Design the piece that fixes one landing leg of a 26 kg spraying drone under its moulded body.

Datum: the point where the leg's axis meets the flat underside.
- Leg: aluminium tube, 20 mm across, sloping outward 21° from vertical. Its top ends 18 mm below the datum, measured along the leg. An M3 hole crosses it 30 mm below the datum, fore and aft.
- Body: four M4 threaded inserts, 12 mm inboard and 11 mm outboard of the datum, each 18.5 mm to front and rear.
- Load: at a 3 g landing the ground pushes up with 191 N, 162 mm outboard of the datum.
- The leg must be replaceable in the field, and must not rattle or turn.
- Wet, with spray chemicals and sun.
- 16,000 a year.

The landing force tips the piece about its outboard edge and pulls on the inboard screws. With the flange's edge 17 mm outboard, 191 N × 145 mm over 29 mm gives about 960 N, or 480 N a screw. A 3 mm rib on the inboard side ties the tube to the flange where it is pulled.

It is moulded in PA6-GF30, which needs no finish in the wet. The mould parts through the leg's axis, with slides for bore and flange face. The flange is 4.2 mm thick and 49 mm wide, and its four 4.5 mm holes are drilled in a jig.

The socket is 26 mm across and reaches 54 mm down, so it takes 36 mm of leg, which butts on a shoulder inside. A 1.5 mm slit and one clamp screw take out the play. The slit opens only the lower 18 mm of the bore: were the bore 20.0 mm, the leg's own size, a leg 0.1 mm over size would jam in the closed 18 mm above and could not be changed by hand. So the bore is 20.2 mm; to close on the leg, the slit narrows by 0.6 mm of its 1.5 mm. Above the slit 0.1 mm a side stays, but the leg, gripped below, can't rattle there. An M3 screw through the leg stops it from turning or pulling out. Two screws free the leg's top.

CAD program (OpenSCAD, mm):

```openscad
// Leg socket.

$fn = 96;
eps = 0.01;

ARM_Z = 484;  // height of the arm axes
RIB_DRAFT = 0.55;
CLEAR_3 = 3.4;
CLEAR_4 = 4.5;
NUT_FLATS = 5.5;
BODY_BOTTOM = -43;
SKID_Z = 20;
LEG_D = 20;
LEG_PLAY = 0.2;  // across the seat, so that a leg slightly over size still enters above the slit
LEG_L = 420;
LEG_FOOT = 13;
LEG_SPLAY = 21;
CLAMP_R = 13;
SLIT = 1.5;
EAR_X = 14.5;
EAR_R = 4.5;
EAR_HALF = 9;
EAR_SEAT = 5.6;
CROSS_SEAT = 12.5;
LEG_TOP_S = (ARM_Z + BODY_BOTTOM - SKID_Z) / cos(LEG_SPLAY);
LEG_END = LEG_FOOT + LEG_L - LEG_TOP_S;
LEG_SOCKET_L = 54;
LEG_SOCKET_EAR = -46;
LEG_PIN = -30;
FLANGE_X = [-19, 17];
FLANGE_HALF = 24.5;
FLANGE_T = 4;
FLANGE_HOLES = [for (x = [-12, 11], y = [-18.5, 18.5]) [x, y]];

// How far a face at that angle moves sideways over a depth.
function lean(depth, angle) = depth * tan(angle);

// Extrudes a centred outline both ways so that it narrows away from its plane.
// size is the outline's width each way; for a triangle, its incircle's diameter.
module drafted(depth, size, angle) {
    inset = 2 * lean(depth, angle);
    hull()
        for (m = [0, 1])
            mirror([0, 0, m])
                linear_extrude(height = depth, scale = [1 - inset / size[0], 1 - inset / size[1]])
                    children();
}

// The body's underside, seen from the leg's axis.
module on_flange() {
    rotate([0, LEG_SPLAY, 0]) children();
}

module flange_plate() {
    size = [FLANGE_X[1] - FLANGE_X[0], FLANGE_T + 0.2 + 2];
    on_flange()
        rotate([90, 0, 0])
            translate([FLANGE_X[0] + size[0] / 2, 2 - size[1] / 2, 0])
                drafted(FLANGE_HALF, size, RIB_DRAFT)
                    square(size, center = true);
}

module rib() {
    w = -FLANGE_X[0] - 1;
    h = 32;
    r = (w + h - norm([w, h])) / 2;  // incircle
    on_flange()
        rotate([90, 0, 0])
            translate([-r, -2 - r, 0])
                drafted(1.5, [2 * r, 2 * r], 2)
                    polygon([[r - w, r], [r, r - h], [r, r]]);
}

// Round ears across the slit, along y: the screw's head sinks in on one side, the nut on the other.
module clamp_ears() {
    translate([EAR_X, 0, LEG_SOCKET_EAR])
        rotate([90, 0, 0])
            drafted(EAR_HALF, [2 * EAR_R, 2 * EAR_R], 1.5)
                circle(EAR_R);
}

module clamp_holes() {
    nut_r = (NUT_FLATS + 0.2) / 2;
    translate([EAR_X, 0, LEG_SOCKET_EAR]) {
        rotate([90, 0, 0]) {
            cylinder(d = CLEAR_3, h = 2 * (EAR_SEAT + eps), center = true);
            translate([0, 0, EAR_SEAT])
                cylinder(r1 = 3, r2 = 3 + lean(8, 1), h = 8);
        }
        rotate([-90, 0, 0])
            translate([0, 0, EAR_SEAT])
                rotate(30)
                    cylinder(r1 = nut_r / cos(30), r2 = (nut_r + lean(8, 1)) / cos(30), h = 8, $fn = 6);
    }
}

// The leg's seat with a chamfer on its mouth, the stop at its end and the pocket above.
module leg_bore() {
    seat_r = (LEG_D + LEG_PLAY) / 2;
    stop_r = (LEG_D - 6) / 2;
    stop_top = LEG_END + 2.8;
    rotate_extrude()
        polygon([
            [0, -LEG_SOCKET_L - eps],
            [seat_r + 0.5 + lean(eps, 30), -LEG_SOCKET_L - eps],
            [seat_r, -LEG_SOCKET_L + 0.5 / tan(30)],
            [seat_r, LEG_END],
            [stop_r, LEG_END],
            [stop_r - lean(2.8, 2), stop_top],
            [LEG_D / 2 - lean(10 - stop_top, 1), stop_top],
            [LEG_D / 2, 10],
            [0, 10]
        ]);
}

// The slit that the ears draw shut.
module slit() {
    translate([0, -SLIT / 2, -LEG_SOCKET_L - eps])
        cube([25, SLIT, LEG_PIN - 6 + LEG_SOCKET_L + eps]);
}

module pin_hole() {
    translate([0, 0, LEG_PIN])
        rotate([90, 0, 0]) {
            cylinder(d = CLEAR_3, h = 2 * CLAMP_R, center = true);
            for (m = [0, 1])
                mirror([0, 0, m])
                    translate([0, 0, CROSS_SEAT])
                        cylinder(d = 7.5, h = 2);
        }
}

// The socket as moulded, before the flange's holes are drilled. The origin lies where
// the leg's axis meets the body; z runs up the sloping leg, x outboard.
module leg_socket_blank() {
    difference() {
        union() {
            translate([0, 0, -LEG_SOCKET_L])
                cylinder(r = CLAMP_R, h = LEG_SOCKET_L + 10);
            flange_plate();
            rib();
            clamp_ears();
        }
        on_flange()
            translate([-50, -50, 0])
                cube([100, 100, 50]);
        leg_bore();
        slit();
        clamp_holes();
        pin_hole();
    }
}

difference() {
    leg_socket_blank();
    on_flange()
        for (p = FLANGE_HOLES)
            translate([p[0], p[1], -FLANGE_T - 1])
                cylinder(d = CLEAR_4, h = FLANGE_T + 1 + eps);
}
```
